The rear of a drone's frame needs a cover against rain and ash that also holds the arming button. With y toward the tail from the frame's centre and z from the top of the deck, the deck is 282 mm wide as far as y = 252 mm and narrows to 216 at y = 300; M3 threads lie under it at (±107, 170) and (±100, 286). A battery 166 mm wide and 104 long stands through the deck, centred at y = 222, rises to z = 34.5 and lifts straight out past the cover. The deck's opening for it is 176 mm wide and runs from y = 150 to 282. The 12 mm button faces aft on the centreline at z = −29, behind the deck, and is pressed by thumb; 120 covers a year, in full sun.

Sun and rain point to ASA. I mould it with 2.5 mm walls and 1.5° of draft. Thermoforming would need a cheaper tool at 120 a year, but the screws sit at deck level in wells only 8 mm wide and about 25 mm deep, where drawn sheet would go thin.

The cover rises 28 mm above the deck. A slot 170 mm wide, open to the front, goes round the battery with 2 mm at each side and 4 mm behind. Its walls lean away upward, so the battery doesn't catch on its way out. They end level with the deck's top, inside its opening, 0.5 mm from the edge at each side and 1.5 mm behind.

Up to y = 254 the outer rim rests on the deck. Behind that it drops 54 mm, to close the frame's end and give the button a wall. Its 12.2 mm hole is drilled after moulding, which saves a side core. The front wells are open forward. The faceted outside has 4 mm rounded edges and is painted.

The part in build123d (millimetres):

```python
"""Tail cover. The top of the deck, from which the brief counts z, lies at z = 454 here (DECK_TOP)."""

import math
from build123d import *

ARM_Z = 427
CLEAR = {3: 3.4, 4: 4.5, 5: 5.5}  # ISO 273 medium
BEAM_W, BEAM_H, BEAM_L, BEAM_X = 30, 50, 504, 126
BEAM_OUT = BEAM_X + BEAM_W / 2
BEAM_TOP = ARM_Z + BEAM_H / 2
DECK_T = 2
DECK_TOP = BEAM_TOP + DECK_T
PACK_W = 166
PACK_L = 104
PACK_Y = (-25, 222)
SWITCH_Z, SWITCH_D = 425, 12
COVER_WALL, COVER_EDGE, COVER_DRAFT = 2.5, 4, 1.5
CANOPY_TOP = 490
TAIL_FRONT, TAIL_TOP, TAIL_BACK, TAIL_LOW = 162, 482, 332, 400
TAIL_SCREWS = [(107, 170), (100, 286)]
WELL_D = 8
LOW = (Align.CENTER, Align.CENTER, Align.MIN)
UP = Vector(0, 0, 1)
DOWN = Vector(0, 0, -1)


def sin(a):
    return math.sin(math.radians(a))


def cos(a):
    return math.cos(math.radians(a))


def tan(a):
    return math.tan(math.radians(a))


def both(points):
    """The points and their mirror images in x."""
    return [(s * p[0], *p[1:]) for p in points for s in (-1, 1)]


def bore(at, along, d, depth):
    """A flat-bottomed hole in the piece that is being built."""
    with Locations(Plane(at, z_dir=along)):
        Cylinder(d / 2, depth, align=LOW, mode=Mode.SUBTRACT)


def facet(a, b, c, inside):
    normal = (Vector(b) - Vector(a)).cross(Vector(c) - Vector(a)).normalized()
    return Vector(a), normal if normal.dot(Vector(a) - Vector(inside)) > 0 else -normal


def across(a, b, inside):
    """The facet through a and b that runs straight across the aircraft."""
    return facet(a, b, Vector(a) + Vector(1, 0, 0), inside)


def other_side(facets):
    return [(Vector(-x, y, z), Vector(-n.X, n.Y, n.Z)) for (x, y, z), n in facets]


def mirrored(facets):
    return facets + other_side([(p, n) for p, n in facets if abs(n.X) > 1e-6])


def faceted(facets, inset=0, edge=0):
    """The convex body behind the facets (point, outward normal), less inset, with its edges rounded."""
    body = Solid.make_box(1000, 1000, 400, Plane((-500, -500, 250)))
    for point, normal in facets:
        body = body.split(Plane(Vector(point) - Vector(normal) * (inset + edge), z_dir=normal), Keep.BOTTOM)
    return body.offset_3d([], edge) if edge else body


def upright(point, x, y):
    """A drafted wall through a point, facing x, y."""
    return point, Vector(x, y, tan(COVER_DRAFT)).normalized()


def wells(points, floor, inset, toward=(0, 0)):
    """Sinks drafted screw wells into a cover's body, down to a floor that lies on the frame; with toward they are open to that side."""
    for x, y in points:
        way = Vector(math.copysign(toward[0], x), toward[1])
        with BuildSketch(Plane.XY.offset(floor + COVER_WALL - inset)) as outline:
            with Locations((x, y)):
                SlotCenterPoint(way / 2, way, WELL_D + 2 * inset) if way.length else Circle(WELL_D / 2 + inset)
        extrude(outline.sketch, amount=CANOPY_TOP - floor, dir=UP, taper=-COVER_DRAFT, mode=Mode.SUBTRACT)


def under_rim(line):
    """All that lies under a cover's rim, which is given from the side as (y, z)."""
    with BuildPart() as room:
        with BuildSketch(Plane.YZ):
            Polygon(*line, (line[-1][0], 300), (line[0][0], 300), align=None)
        extrude(amount=200, both=True)
    return room.part


TAIL_RIM = [(TAIL_FRONT - 40, DECK_TOP), (BEAM_L / 2 + 2, DECK_TOP), (BEAM_L / 2 + 5, TAIL_LOW), (TAIL_BACK + 40, TAIL_LOW)]


def cover_shell(body, rim, screws):
    with BuildPart() as cover:
        add(body(0))
        add(body(COVER_WALL), mode=Mode.SUBTRACT)
        add(under_rim(rim), mode=Mode.SUBTRACT)
        for spot in screws:
            bore(spot, UP, CLEAR[3] + 0.2, COVER_WALL)
    return cover.part


TAIL_FEET = both([(*spot, DECK_TOP) for spot in TAIL_SCREWS])


def tail_body(inset):
    """The solid under the tail cover's skin, less inset."""
    core, side, crown = (0, 240, 450), BEAM_OUT + 1, TAIL_TOP - 13
    facets = mirrored([((0, 0, TAIL_LOW - 20), DOWN), upright((0, TAIL_FRONT, DECK_TOP), 0, -1), ((0, 0, TAIL_TOP), UP), upright((side, 0, DECK_TOP), 1, 0),
                       upright((0, TAIL_BACK, SWITCH_Z), 0, 1), facet((side, TAIL_FRONT, crown), (128, TAIL_FRONT, TAIL_TOP), (118, 294, TAIL_TOP), core),
                       upright((side, 266, DECK_TOP), cos(33), sin(33)),
                       across((0, 296, TAIL_TOP), (0, TAIL_BACK, 452), core)])
    with BuildPart() as body:
        add(faceted(facets, inset, 0 if inset else COVER_EDGE))
        with BuildSketch(Plane.XY.offset(DECK_TOP)):  # the rear pack stands in this slot
            with Locations((0, PACK_Y[1] - 20)):
                RectangleRounded(PACK_W + 4 + 2 * inset, PACK_L + 48 + 2 * inset, 4 + inset)
        extrude(amount=40, taper=-COVER_DRAFT, mode=Mode.SUBTRACT)
        wells(both(TAIL_SCREWS[:1]), DECK_TOP, inset, (0, -12))
        wells(both(TAIL_SCREWS[1:]), DECK_TOP, inset)
    return body.part


SWITCH_PLANE = Plane((0, TAIL_BACK, SWITCH_Z), x_dir=(1, 0, 0), z_dir=upright(None, 0, 1)[1])

with BuildPart() as cover:
    add(cover_shell(tail_body, TAIL_RIM, TAIL_FEET))
    bore(SWITCH_PLANE.origin, -SWITCH_PLANE.z_dir, SWITCH_D + 0.2, 2 * COVER_WALL)

result = cover.part
```
